An attendant drives a stair-climbing wheelchair with two hold-to-run buttons and a latching stop button, which need a housing on top of the handle's level bar. The bar is 25 mm tube under a 30 mm foam sleeve; the foam is cut away in a slot 30 mm long and 8 wide, inside which the bar has a 6 mm hole in the middle for the cord and 4 mm holes 11 mm to either side for 3.5 mm tapping screws from below. All three switches have M12 barrels that reach 15 mm in with their tabs and take nuts 14 mm across flats, the stop button must face the attendant, and the housing gets knocks, rain and leaning hands; we need 1,000 a year.

The housing must stand firmly on the tube, not on soft foam, and hold three switches within a thumb's reach. It is moulded in ABS with 2 mm walls.

Two posts reach down through the slot in the foam and rest on the bar, 11 mm either side of the middle. The tapping screws pull them tight. The end walls are cut to the foam's 30 mm circle, so the box straddles it. A round cut on soft foam can't keep the box from turning about the bar when the stop button is pushed; the screws do that, as they go through both walls of the bar. Their 0.25 mm of play to each side in the 4 mm holes, 12.5 mm from the axis, lets it turn by 1 degree or so at most.

The box is 64 mm long, 30 deep and rises to 35 mm above the bar's axis. The run buttons sit on top, 21.5 mm from the middle, outside the posts. The stop button is on the rear wall. All three holes are 12.2 mm. The two on top are moulded, while the rear one lies across the mould's pull and is drilled later. Walls have 2 degrees of draft, and the top edges a 2.5 mm radius for the hand.

The model, in OpenSCAD:

```openscad
// Button box.

$fn = 96;

TUBE_D = 25;
FOAM_D = 30;
// button box: size from the bar's axis
POD = [64, 30, 35];
POD_FOOT = 8;
POD_WALL = 2;
POD_SCREW_X = 11;
POD_BUTTON_X = 21.5;
POD_STOP_Z = 25;  // the stop button faces the attendant
BUTTON_HOLE = 12.2;
POD_FILLET = 0.6;  // inside, clear of the buttons' nuts
BOX_WALL = 2.5;

POD_DRAFT = 2;
POD_SLOPE = tan(POD_DRAFT);

drilled = true;
eps = 0.01;

// Drafted block with rounded corners and a filleted top; below extends its foot.
module drafted_block(x, y, h, corner, fillet, below = 0) {
    zc = h - fillet;
    rc = corner - zc * POD_SLOPE - fillet / cos(POD_DRAFT);
    steps = 24;
    profile = concat(
        [[0, -below], [corner + below * POD_SLOPE, -below]],
        [for (i = [0 : steps])
            let (a = POD_DRAFT + (90 - POD_DRAFT) * i / steps)
            [rc + fillet * cos(a), zc + fillet * sin(a)]],
        [[0, h]]
    );
    hull()
        for (sx = [-1, 1], sy = [-1, 1])
            translate([sx * (x / 2 - corner), sy * (y / 2 - corner), 0])
                rotate_extrude()
                    polygon(profile);
}

module pod_room() {
    translate([0, 0, POD_FOOT])
        drafted_block(POD[0] - 2 * POD_WALL, POD[1] - 2 * POD_WALL,
                      POD[2] - POD_FOOT - POD_WALL, 3, POD_FILLET, below = eps);
}

module shell() {
    difference() {
        translate([0, 0, POD_FOOT])
            drafted_block(POD[0], POD[1], POD[2] - POD_FOOT, 5, 2.5);
        pod_room();
        // it straddles the foam
        rotate([0, 90, 0])
            cylinder(d = FOAM_D, h = 100, center = true);
    }
}

module box() {
    post_h = POD[2] - POD_WALL - TUBE_D / 2;

    difference() {
        union() {
            shell();
            for (side = [-1, 1])
                translate([side * POD_SCREW_X, 0, TUBE_D / 2])
                    cylinder(r1 = 3.2, r2 = 3.45, h = post_h + eps);
        }
        for (side = [-1, 1]) {
            translate([side * POD_SCREW_X, 0, TUBE_D / 2 - eps])
                cylinder(r1 = 1.5, r2 = 1.25, h = post_h + eps);
            translate([side * POD_BUTTON_X, 0, POD[2] - POD_WALL - eps])
                cylinder(d = BUTTON_HOLE, h = POD_WALL + 2 * eps);
        }
        if (drilled)
            translate([0, POD[1] / 2 - (POD_STOP_Z - POD_FOOT) * POD_SLOPE, POD_STOP_Z])
                rotate([POD_DRAFT - 90, 0, 0])
                    cylinder(d = BUTTON_HOLE, h = 4 * BOX_WALL, center = true);
    }
}

box();
```
